In a tool changer's gearbox, a cam swings this turret by six rollers. The turret turns the output shaft, which also slides endwise. Positions run along its axis from the rollers' plane, positive toward the gripper arm.

- Rollers: evenly spaced, 22 mm across, 12 mm wide, middle at 45.5 mm radius. Each has a 12 mm stud, 13 mm long, and needs 1.5 mm between roller and seat.
- Output shaft: 29.99 mm square from -82 to 50 mm when drawn back, its corners rounded to 39.98 mm across, which leaves flats 26.4 mm wide; 39.98 mm round beyond. It slides 60 mm toward the arm.
- Two tapered roller bearings, 55 × 90 × 23 mm, backs of the inner rings at 60 and 146 mm. Their preload is set from the arm's end.
- Room: cam rim 41 mm from the axis; other parts at -22 and 163 mm.
- Load: 215 N·m, possibly all on one roller.
- Free play: under 0.5 mm at 350 mm radius.
- Runs in oil; 150 needed yearly.

The shaft must slide and still pass 215 N·m almost without play, so the turret grips it in a 30 mm square bore. The square is 60 mm long and stays filled throughout the stroke. Its flats see about 15 MPa at their edges (3 × 215 N·m / (26.4² × 60 mm³)). Clearance is 0.01 mm, or 0.27 mm in all at 350 mm radius.

Beyond the square the bore opens to 42 mm. That clears the square's 41.2 mm corners, so a broach can pass right through.

Each roller sits on a flat 38 mm from the axis. One roller may take 4.7 kN, 7.5 mm from its flat, which bends the stud to about 210 MPa. An M5 set screw from the end face locks each stud.

The 42CrMo4 body is turned, broached and nitrided against sliding wear, then the bearing seat is ground and the square lapped. A 66 mm neck stops the first bearing; an M55 × 2 thread takes the preload nut.

The model, in FreeCAD:

```python
"""Turret."""

from math import cos, radians, sin

import FreeCAD as App
import Part
from FreeCAD import Vector


def polar(r, angle, at=(0, 0)):
    return (at[0] + r * cos(radians(angle)), at[1] + r * sin(radians(angle)))


def circle_of(d, count, start=0, at=(0, 0)):
    return [polar(d / 2, start + 360 / count * i, at) for i in range(count)]


TIGHT = 0.02
TURRET_BEARING = (55, 90, 23)
TURRET_NUT = (55, 75, 11)
STUD_D = 12
STUD_L = 13
ROLLERS, HEAD_R, FLAT_R, HEAD_W, NECK_D, SET_SCREW_R = 6, 39.5, 38, 32, 66, 30
SQUARE = 30
SQUARE_R = 1.5
SQUARE_END = 44
TURRET_BORE = 42
BEARING_Z = (60, 146)  # back faces of the two cones
TURRET_END, TURRET_SEAT = BEARING_Z[1] + TURRET_NUT[2] + 3, TURRET_BEARING[0] + TIGHT
TURRET_UNDERCUT = (TURRET_NUT[0] - 3, BEARING_Z[1] - 3, 4)
TURRET_OUT = [(2 * HEAD_R - 2, -HEAD_W / 2), (2 * HEAD_R, 1 - HEAD_W / 2), (2 * HEAD_R, HEAD_W / 2 - 1), (2 * HEAD_R - 2, HEAD_W / 2), (NECK_D, HEAD_W / 2),
              (NECK_D, BEARING_Z[0]), (TURRET_SEAT, BEARING_Z[0]), (TURRET_SEAT, BEARING_Z[1] - 2), (TURRET_NUT[0], BEARING_Z[1] - 1),
              (TURRET_NUT[0], TURRET_END - 1.5), (TURRET_NUT[0] - 3, TURRET_END)]


def section(outside, inside=()):
    """Half section of a turned piece from (diameter, z) points; solid if it has no inside."""
    inside = inside or [(0, outside[0][1]), (0, outside[-1][1])]
    points = [Vector(d / 2, 0, z) for d, z in [*outside, *inside[::-1]]]
    return Part.Face(Part.makePolygon(points + points[:1]))


def band(inner, outer, z, width):
    return section([(outer, z), (outer, z + width)], [(inner, z), (inner, z + width)])


def revolve(face):
    return face.revolve(Vector(0, 0, 0), Vector(0, 0, 1), 360)


STUDS = [360 / ROLLERS * i for i in range(ROLLERS)]
SET_SCREWS = circle_of(2 * SET_SCREW_R, ROLLERS)

turret = revolve(section(TURRET_OUT, [(0, -HEAD_W / 2), (0, SQUARE_END), (TURRET_BORE, SQUARE_END), (TURRET_BORE, TURRET_END)]))
turret = turret.cut(revolve(band(TURRET_UNDERCUT[0], NECK_D, *TURRET_UNDERCUT[1:])))

square = Part.makeBox(SQUARE, SQUARE, 2 * SQUARE_END, Vector(-SQUARE / 2, -SQUARE / 2, -SQUARE_END))
square = square.makeFillet(SQUARE_R, [e for e in square.Edges if e.BoundBox.ZLength > SQUARE_END])
turret = turret.cut(square)

flat = Part.makeBox(HEAD_R, HEAD_R, HEAD_W, Vector(FLAT_R, -HEAD_R / 2, -HEAD_W / 2))
stud_hole = Part.makeCylinder(STUD_D / 2, STUD_L + 1, Vector(FLAT_R, 0, 0), Vector(-1, 0, 0))
for angle in STUDS:
    turret = turret.cut(flat.rotated(Vector(0, 0, 0), Vector(0, 0, 1), angle))
    turret = turret.cut(stud_hole.rotated(Vector(0, 0, 0), Vector(0, 0, 1), angle))

for x, y in SET_SCREWS:
    turret = turret.cut(Part.makeCylinder(2.5, HEAD_W / 2, Vector(x, y, -HEAD_W / 2)))

result = turret
Part.show(result)
```
